Inner frame for the left half of a drone's near side beam; 20 a year. Datum: spar centre at mid-beam; x right, y inboard, z up, in mm.

- Spar: 30 square aluminium, carries flight loads. Leg mount to x −36; rotor pod from x −250.
- Skins, 0.6 aluminium with 3.2 screw holes: outer faces y ±25, z −95 to 55, leaning in 12° below z −58. 2.9 tapping screws: z 41, x −71.5, −143, −214.5; z −88, x −97, −168.5, −240 outboard, −46, −117.5, −189 inboard.
- Power board, fitted from outboard: back y 12; 2.9 screws at x −241/−49, z −74/−26, and x −161, z −52/−74.
- Speed controller on spar: screws x −242/−182, driven from above through 8 mm holes that blind grommets then close.
- Inboard, through the skin: 20 mm tube into the spar at x −165, z 0; M16 cable gland at x −110, z 32, its nut 24 across flats.
- Top: M8 socket x −15, M6 switch x −56, 2 mm lanyard x −33; the other half's lap at x 0.
- Below: 9.5 tether at x −56, y −3.
- Outdoors, 30 K swings; electronics need air.

The spar carries the flight loads, so this frame only has to hold skins and electronics in place. One print in PA12 with 1.6 mm walls gives cap, sole, bulkheads and screw bosses without a mould.

Nylon grows about 0.5 mm more than aluminium over 213 mm in 30 K. The frame is therefore bonded hard on a 12 mm seat at its inner end only. The outer end lies in 0.7 mm of elastic glue, which can shear.

The frame ends at x −249, 1 mm short of the pod, as hard against it that 0.5 mm would have no room; soft foam in the gap keeps rain out. The outboard opening reaches x −247, since the speed controller, which ends at x −246, goes in through it. The skins hold the frame back too: their 3.2 mm holes leave a 2.9 screw 0.15 mm each way, while the nylon moves 0.45 mm at x −240. Their designer is asked to make the holes beyond x −100 slots 4 mm long. The air outlet's hood stands out through the inboard skin and moves 0.43 mm at its outer end, so the skin's window is to leave it 1 mm at each end, not 0.4 mm. The power board holds it as well: over the 192 mm between its end screws the nylon grows 0.5 mm more than the board, whose 3.2 mm holes leave 0.3 mm in all. The board's designer is asked for the same slots beyond x −100. Until skins and board have these changes, they still hold the frame; its own pilots stay as they are.

The outboard side is almost open, so the board goes straight in onto six 7 mm bosses with 2.3 mm pilots. Windows beside the bosses save mass.

Air enters by three 24 × 6 mm slots in the sole, which also drain dew. It leaves by a hood that opens downward, high on the inboard side. Two 8 mm holes in the cap let a driver reach the speed controller's screws; blind grommets then keep the rain out. The tether has a 14 mm entry, and a small eye on the cap takes the lanyard. The eye's hole is 2.5 mm, as the 2 mm cord would not pass through one of its own width.

The model, in build123d:

```python
"""Board frame."""

import math
from build123d import *

SIDES = (-1, 1)
GLUE_GAP = 0.4
PRINT_PLAY = 0.3  # on the diameter of the cap's holes for socket and switch
WALL, SKIN = 2, 1.6  # walls of printed covers and of printed frames
PILOT = 2.3
BEAM_HALF = 25
BEAM_TOP, BEAM_BOTTOM, CREASE_Z, CREASE_ANGLE = 55, -95, -58, 12
PANEL_L = 500
PANEL_T = 0.6
PANEL_PITCH = 71.5
UPPER_ROW_Z = 41
LOWER_ROW_Z = -88
LOWER_ROW_START = -240
UPPER_ROW = [k * PANEL_PITCH for k in (-3, -2, -1, 1, 2, 3)]
LOWER_ROW = [LOWER_ROW_START + k * PANEL_PITCH for k in (0, 1, 2, 4, 5, 6)]
SPAR = 30
FRAME_SEAT, SOFT_BOND = 12, 0.7  # a frame is bonded hard at the middle and on elastic glue at its end, as nylon grows more with heat
END_GAP = 1  # room for that growth between frame and pod, filled with soft foam
ESC_X = 212
ESC_HOLES = 60
DRIVER_HOLE = 8
LOUVRE_W, LOUVRE_Z, LOUVRE_SILL, LOUVRE_REACH = 40, (18, 35), 24, 7  # hooded air outlets in the inner side
ARMING_X = -15
LANYARD_X = -33
ARMING_THREAD, SWITCH_X, SWITCH_THREAD = 8, -56, 6  # an M8 sensor socket, and the batteries' switch
BOARD_X, BOARD_Y, BOARD_Z = -153, 12, -50
POWER_HOLES = (192, 48)
POWER_MIDDLE, POWER_POSTS = 8, [(-8, -2), (-8, -24)]  # the middle of the power board's outline, and two more screws for its heavy parts
POWER_SCREWS = [(POWER_MIDDLE + a * POWER_HOLES[0] / 2, b * POWER_HOLES[1] / 2) for a in SIDES for b in SIDES] + POWER_POSTS
TETHER_ENTRY = (-56, -3)
ENTRY_D = 14
MOUNT_HALF = 36
ADD = Mode.ADD
CUT = Mode.SUBTRACT
PLANES = {"X": Plane.YZ, "Y": Plane.XZ, "Z": Plane.XY}


def both(half):
    return (-half, half)


def across(axis, at):
    """The sketch plane square to an axis: (y, z) for X, (x, z) for Y, (x, y) for Z."""
    return PLANES[axis].offset(-at if axis == "Y" else at)


def outline(points, plane=Plane.XY):
    """A closed sketch through corners (u, v), or (u, v, radius)."""
    with BuildSketch(plane) as sketch:
        Polygon(*[p[:2] for p in points], align=None)
        for u, v, radius in (p for p in points if len(p) > 2):
            fillet(sketch.vertices().sort_by_distance((u, v, 0))[0], radius)
    return sketch.sketch


def prism(axis, span, points, mode=ADD):
    extrude(outline(points, across(axis, span[0])), amount=span[1] - span[0], dir=[float(axis == name) for name in "XYZ"], mode=mode)


def rectangle(us, vs, radius=None):
    return [(u, v, radius) if radius else (u, v) for u, v in ((us[0], vs[0]), (us[1], vs[0]), (us[1], vs[1]), (us[0], vs[1]))]


def block(xs, ys, zs, mode=ADD):
    with Locations(tuple(sum(span) / 2 for span in (xs, ys, zs))):
        Box(*(abs(span[1] - span[0]) for span in (xs, ys, zs)), mode=mode)


def boss(axis, d, span, *places, mode=ADD):
    """Cylinders along an axis, at places on the plane across it."""
    with Locations(*[across(axis, sum(span) / 2).location * Pos(*place) for place in places or [(0, 0)]]):
        Cylinder(d / 2, abs(span[1] - span[0]), mode=mode)


def bore(axis, d, span, *places):
    boss(axis, d, span, *places, mode=CUT)


def beam_half(z, depth=0):
    """Half the beam's thickness at a height, so deep under its skin."""
    angle = math.radians(CREASE_ANGLE)
    return min(BEAM_HALF - depth, BEAM_HALF - depth / math.cos(angle) + (z - CREASE_Z) * math.tan(angle))


def crease(depth):
    return CREASE_Z + depth * math.tan(math.radians(CREASE_ANGLE / 2))


def beam_section(depth, bottom, top):
    side = [(beam_half(z, depth), z) for z in (bottom, crease(depth), top)]
    return side + [(-y, z) for y, z in side[::-1]]


def panel_seats():
    """Where the screws of an outer panel bear, with z pointing out."""
    return [*[Pos(x, -BEAM_HALF, UPPER_ROW_Z) * Rot(90, 0, 0) for x in UPPER_ROW],
            *[Pos(x, -beam_half(LOWER_ROW_Z), LOWER_ROW_Z) * Rot(90 + CREASE_ANGLE, 0, 0) for x in LOWER_ROW]]


def louvre(x):
    """A hood that opens downward, over a sill. It stands out through the inner panel, bedded in sealant"""
    (bottom, top), face, front = LOUVRE_Z, BEAM_HALF - PANEL_T, BEAM_HALF + LOUVRE_REACH
    rear, lintel = face - SKIN, top - 3
    block([x + dx for dx in both(LOUVRE_W / 2 + WALL)], (rear, face), (bottom - 1, BEAM_TOP - SKIN))
    prism("X", [x + dx for dx in both(LOUVRE_W / 2)], [(face, bottom), (front, bottom), (front, LOUVRE_SILL), (face, top)])
    prism("X", [x + dx for dx in both(LOUVRE_W / 2 - SKIN)],
          [(face, bottom), (front - SKIN, bottom), (front - SKIN, LOUVRE_SILL - 0.5), (face, lintel), (rear, lintel), (rear, LOUVRE_SILL), (face, LOUVRE_SILL)], CUT)


def beam_frame(side):
    """The skeleton of one half of a beam: cap, sole, two bulkheads on the spar, and bosses for the skins"""
    near, far = MOUNT_HALF, PANEL_L / 2 - END_GAP
    along = lambda a, b: sorted((side * a, side * b))
    prism("X", along(near, far), beam_section(PANEL_T, BEAM_BOTTOM, BEAM_TOP))
    prism("X", along(near + SKIN, far - SKIN), beam_section(PANEL_T + SKIN, BEAM_BOTTOM + SKIN, BEAM_TOP - SKIN), CUT)
    block(along(0.2, near), both(BEAM_HALF - PANEL_T), (BEAM_TOP - SKIN, BEAM_TOP))
    for edge in SIDES:
        block(along(0.2, near), [edge * (BEAM_HALF - PANEL_T - d) for d in (0, SKIN)], (UPPER_ROW_Z + 5, BEAM_TOP))
    prism("Y", (-SPAR, 0), rectangle(along(near + 7, far - 2), (LOWER_ROW_Z + 6, UPPER_ROW_Z + 5), 4), CUT)  # passes the speed controller with 1 to spare
    prism("Y", (0, SPAR), rectangle(along(near + 14, far - 13), (-SPAR / 2 + 2, UPPER_ROW_Z + 5), 6), CUT)
    louvre(side * ESC_X)
    collar, bed = both(SPAR / 2 + SKIN), SPAR / 2 + SOFT_BOND
    block(along(near, near + FRAME_SEAT), collar, collar)
    block(along(far - FRAME_SEAT, far), both(bed + SKIN), (-bed - SKIN, SPAR / 2 - 4))
    block(along(near, far), both((SPAR + GLUE_GAP) / 2), both((SPAR + GLUE_GAP) / 2), CUT)
    block(along(near + FRAME_SEAT, far), both(bed), both(bed), CUT)
    for ends, lower in (((near, near + SKIN), (-91, -19)), ((far - SKIN, far), (-80, -30))):
        prism("X", along(*ends), rectangle(both(15), lower, 2), CUT)
        prism("X", along(*ends), rectangle(both(15), (SPAR / 2 + 4, UPPER_ROW_Z + 5), 4), CUT)
    seats = [seat for turn in (0, 180) for seat in (Rot(0, 0, turn) * s for s in panel_seats()) if side * seat.position.X > 0]
    with Locations(*[seat * Pos(0, 0, -PANEL_T - 4) for seat in seats]):
        Cylinder(3.6, 8)
    for seat in seats:
        if seat.position.Z > 0:
            block((seat.position.X - 3, seat.position.X + 3), [math.copysign(BEAM_HALF - PANEL_T - d, seat.position.Y) for d in (0, 8)], (UPPER_ROW_Z, BEAM_TOP - 1))
    with Locations(*seats):
        Cylinder(PILOT / 2, 20, mode=CUT)
    bore("Z", DRIVER_HOLE, (BEAM_TOP - SKIN, BEAM_TOP), *[(side * ESC_X + x, 0) for x in both(ESC_HOLES / 2)])
    for x in range(100, 201, 50):  # air comes in, and dew runs out
        prism("Z", (BEAM_BOTTOM, BEAM_BOTTOM + SKIN), rectangle(along(x - 12, x + 12), both(3), 2), CUT)


def board_frame(boards, windows):
    """The half of a beam that carries boards (middle, holes, pilot), on bosses between lightening windows."""
    beam_frame(-1)
    for middle, holes, pilot in boards:
        places = [(middle + x, BOARD_Z + z) for x, z in holes]
        for x, z in places:
            boss("Y", 7, (BOARD_Y, beam_half(z - 3.5, PANEL_T + 0.1)), (x, z))
        bore("Y", pilot, (BOARD_Y, SPAR), *places)
    for middle, ends in windows:
        prism("Y", (0, SPAR), rectangle([middle + x for x in ends], (LOWER_ROW_Z + 10, -SPAR / 2 - 8), 8), CUT)


with BuildPart() as frame:
    board_frame([(BOARD_X, POWER_SCREWS, PILOT)], [(BOARD_X, (-79, -16)), (BOARD_X, (0, 95))])
    bore("Z", ENTRY_D, (BEAM_BOTTOM, BEAM_BOTTOM + SKIN), TETHER_ENTRY)
    for d, x in ((ARMING_THREAD, ARMING_X), (SWITCH_THREAD, SWITCH_X)):
        bore("Z", d + PRINT_PLAY, (BEAM_TOP - SKIN, BEAM_TOP), (x, 0))
    prism("X", [LANYARD_X + x for x in both(1.5)], [(-3, BEAM_TOP), (3, BEAM_TOP), (3, BEAM_TOP + 4.5, 2), (-3, BEAM_TOP + 4.5, 2)])  # the eye for the arming plug's lanyard
    bore("X", 2.5, [LANYARD_X + x for x in both(1.5)], (0, BEAM_TOP + 1.5))  # for a cord of 2

result = frame.part
```
